- Job: the visible deck of a round floor robot, covering its structural top plate.
- Datum: the plate's flat top face and the robot's upright axis; x left, y rear, mm.
- The plate has two locating holes, 4.2 across, at (±110, 10). Two bosses, 4.8 across, stand 1.3 high on it at (±12, 128).
- The bumper's lip, inner radius 151, moves 3.5 rearward at the front. A fixed rim behind has an inner radius of 149.
- A turret stands at (0, -65); its screw ears reach 45 from its axis.
- An oblong trim panel, 94 wide, from y -112 to 101, lies 4 above the datum. It covers the ears and has 3 mm pegs, 2.5 long, at (±30, -12) and (0, 84).
- Two keys, together 38 x 15 with round ends, rise at (-84, -63). Their flange, 44 x 21 and 1.5 thick, lies loose on the plate and must be held down.
- It is wiped and pressed by hand, and must not drum.
- 100,000 a year.

The moving bumper sets the diameter. Its lip comes back to 151 - 3.5 = 147.5, so the skin ends at radius 147.

I mould it in ABS, 2.5 thick, parted at the rim. Ribs and pegs all point down, so the mould needs no slides. The underside stands 1.5 above the plate, exactly the thickness of the keys' flange, which is trapped there. Four rings and six straight ribs, 1.4 wide, stand on the plate so that the deck doesn't sink or drum. The edge slopes down to a flat rim that also rests on the plate.

One ring runs round the turret opening, 100 across inside, and the straight ribs at x ±72 and ±100 run forward to y -105 and -85, broken between y -50 and -76 on the right for the keys' flange. Without that ring, and with ribs that end at y -40, a field about 68 across is bare beside the turret, and a hand's 50 N bends it by about 0.8 (ABS, E 2300 MPa, edge simply supported). The ribs at x ±100 also run back to y 85: if they end at y 40, a field about 55 across is bare on each side between the largest ring and the rim, and bends by about 0.55 under the same hand. The largest fields left are about 42 across and bend by about 0.3.

Two 4 mm pegs locate it, and adhesive holds it. The turret opening is 90.4 across, just past the ears, and the panel hides it. The key opening leaves 0.25 all round. A field 0.9 high surrounds the front part of the panel. The only other holes take the panel's three pegs; one more beside the keys would end on the solid plate and serve nothing but dirt.

CAD program (CadQuery, mm):

```python
"""Top skin. Here z runs up from the floor; the plate's top face, the datum, lies at z = 74."""

from math import atan2, cos, sin, tan
import cadquery as cq

SHELL_WALL = 2.5
RIB = 1.4
SHELL_TOP = 74
DECK = 78
SKIN = DECK - SHELL_WALL
LIDAR = (0, -65)
PANEL_W, PANEL_Y, PANEL_PEGS = 94, (-112, 101), [(30, -12), (-30, -12), (0, 84)]
SKIN_R, SKIN_PEGS = 147, [(110, 10), (-110, 10)]
KEYS = (-84, -63)
KEY_SIZE = (38, 15)


def level(z):
    return cq.Workplane("XY", origin=(0, 0, z))


def make_top_skin():
    # The rim slopes down from r = 136, with a 40 mm radius at the bend
    slope = atan2(DECK - (SHELL_TOP + 1.4), SKIN_R - 136)
    t = 40 * tan(slope / 2)
    part = (
        cq.Workplane("XZ")
        .moveTo(0, DECK)
        .lineTo(136 - t, DECK)
        .tangentArcPoint((136 + t * cos(slope), DECK - t * sin(slope)), relative=False)
        .lineTo(SKIN_R, SHELL_TOP + 1.4)
        .lineTo(SKIN_R, SHELL_TOP)
        .lineTo(SKIN_R - 5, SHELL_TOP)
        .lineTo(135, SKIN)
        .lineTo(0, SKIN)
        .close()
        .revolve(360, (0, 0, 0), (0, 1, 0))
    )

    # The raised shield round the panel
    lean = atan2(57 - 44, 18 + 8)
    t = 50 * tan(lean / 2)
    x, y = 57 - t * sin(lean), -8 + t * cos(lean)
    shield = (
        level(DECK)
        .moveTo(-44, 18)
        .lineTo(-x, y)
        .tangentArcPoint((-57, -8 - t), relative=False)
        .lineTo(-57, -129 + 56.9)
        .tangentArcPoint((-57 + 56.9, -129), relative=False)
        .lineTo(57 - 56.9, -129)
        .tangentArcPoint((57, -129 + 56.9), relative=False)
        .lineTo(57, -8 - t)
        .tangentArcPoint((x, y), relative=False)
        .lineTo(44, 18)
        .close()
        .extrude(0.9, taper=30)
    )
    part = part.union(shield)
    panel = (
        level(DECK)
        .center(0, sum(PANEL_Y) / 2)
        .slot2D(PANEL_Y[1] - PANEL_Y[0] + 0.4, PANEL_W + 0.4, 90)
        .extrude(1)
    )
    part = part.cut(panel)

    # Ribs that stand on the plate: three rings at the rear, one round the turret opening, and straight ones
    rings = [(36, (0, 56)), (84, (0, 56)), (132, (0, 56)), (100 + 2 * RIB, LIDAR)]
    for d, centre in rings:
        part = part.union(
            level(SHELL_TOP).center(*centre).circle(d / 2).circle(d / 2 - RIB).extrude(SKIN - SHELL_TOP)
        )
    for x, front, rear in ((72, -105, 40), (100, -85, 85), (120, -40, 40)):
        middle = (front + rear) / 2
        part = part.union(
            level(SHELL_TOP)
            .pushPoints([(x + RIB / 2, middle), (-x - RIB / 2, middle)])
            .rect(RIB, rear - front)
            .extrude(SKIN - SHELL_TOP)
        )

    # room for the keys' flange
    part = part.cut(level(SHELL_TOP).center(-84, -63).rect(46, 26).extrude(SKIN - SHELL_TOP))

    part = part.union(level(SKIN - 3).pushPoints(SKIN_PEGS).circle(4 / 2).extrude(3))

    openings = (
        level(SHELL_TOP)
        .pushPoints([LIDAR])
        .circle(90.4 / 2)
        .pushPoints(PANEL_PEGS)
        .circle(3.2 / 2)
        .pushPoints([KEYS])
        .slot2D(KEY_SIZE[0] + 0.5, KEY_SIZE[1] + 0.5)
        .extrude(DECK + 1 - SHELL_TOP)
    )
    return part.cut(openings)


result = make_top_skin()
```
